A magnetic ring, 30.6 mm inside, 43.8 mm outside and 1.5 mm thick, must turn with a robot joint's cable tube and lie 0.4 mm under fixed read heads, so its carrier has to be set to height at assembly, locked, and removable later. Heights count from the housing's deck: the tube's 25 mm journal ends at 18 mm and has two flats 90° apart, a bearing and a cap that spin with the motor end at 12.5 mm, the heads of the cap's four M2 screws stand on it up to 14.5 mm on a 42 mm circle, the ring's underside belongs at 17.2 mm, and the motor's own ring surrounds the place with a 51 mm bore. A key comes in from the side at 14.8 mm through holes in the cap's rim; loads are negligible and the yearly number is 8,000.

Height is the point here, so the hub slides on the tube and has no shoulder. Its 25.02 mm bore runs close on the journal, to keep the ring true. It ends 0.5 mm above the spinning cap, which is the room for setting it downward.

Two M2 set screws, 90° apart at 14.8 mm, lock it. They push the hub to one side of its small play, always the same side, and they stand on the tube's flats, so a burr can't stop the hub from coming off. The body round them is 32 mm across, which gives the screws 3.5 mm of wall.

Above the screws a disc 1.2 mm thick and 43.8 mm across carries the bonded ring. A lip 0.8 mm high centres the ring's bore. The disc stays 3.6 mm inside the motor's ring, and its underside 1.5 mm above the heads of the cap's screws.

The hub is round with two cross holes and hardly loaded, so it is turned from 6061 aluminium.

CAD program (CadQuery, mm):

```python
"""Large encoder hub."""

import math
import cadquery as cq

SLIP = 0.02
CLUTCH_CAP_TOP = 12.5
BOARD_LIFT = 20
ENCODER_RING = 1.5
ENCODER_WIDTH = 6.6
ENCODER_LIP = 0.8
ENCODER_GAP = 1.3
ENCODER_SCREW = (2, 3)
HUB_FLOAT = 0.5
ENCODER_SEAT, ENCODER_SCREW_ANGLES = BOARD_LIFT - ENCODER_GAP - ENCODER_RING, (135, 225)


class Track:
    """An absolute encoder ring: a master track of so many pole pairs round a nonius track of one pair fewer, and the chip that reads both."""

    def __init__(self, chip, pairs, pole):
        self.chip, self.pairs, self.outer = chip, pairs, round(pairs * pole / math.pi + 1.5, 1)
        self.inner = self.outer - ENCODER_WIDTH


tube_bearing = (25, 32, 4)
tube_journal_r = tube_bearing[0] / 2
output_track = Track("iC-MU200", 32, 2)


def encoder_hub(track):
    """It slides on the tube, clear of the bearing, and is locked where its ring is at height."""
    bore, top = tube_journal_r + 0.01, ENCODER_SEAT + ENCODER_LIP
    wall = ENCODER_SCREW[1] + 0.5
    front, body, under = CLUTCH_CAP_TOP + HUB_FLOAT, tube_journal_r + wall, ENCODER_SEAT - 1.2
    spigot, chamfer = track.inner - SLIP, 0.3

    hub = (
        cq.Workplane("XZ")
        .polyline([
            (bore, front + chamfer), (bore + chamfer, front), (body, front), (body, under),
            (track.outer, under), (track.outer, ENCODER_SEAT), (spigot, ENCODER_SEAT),
            (spigot, top - chamfer), (spigot - chamfer, top), (bore, top),
        ])
        .close()
        .revolve(360, (0, 0, 0), (0, 1, 0))
    )

    screw_hole = (
        cq.Workplane("YZ", origin=(body + 0.1, 0, CLUTCH_CAP_TOP + 2.3))
        .circle(ENCODER_SCREW[0] / 2)
        .extrude(-(wall + 0.4))
    )
    for angle in ENCODER_SCREW_ANGLES:
        hub = hub.cut(screw_hole.rotate((0, 0, 0), (0, 0, 1), angle))
    return hub


result = encoder_hub(output_track)
```
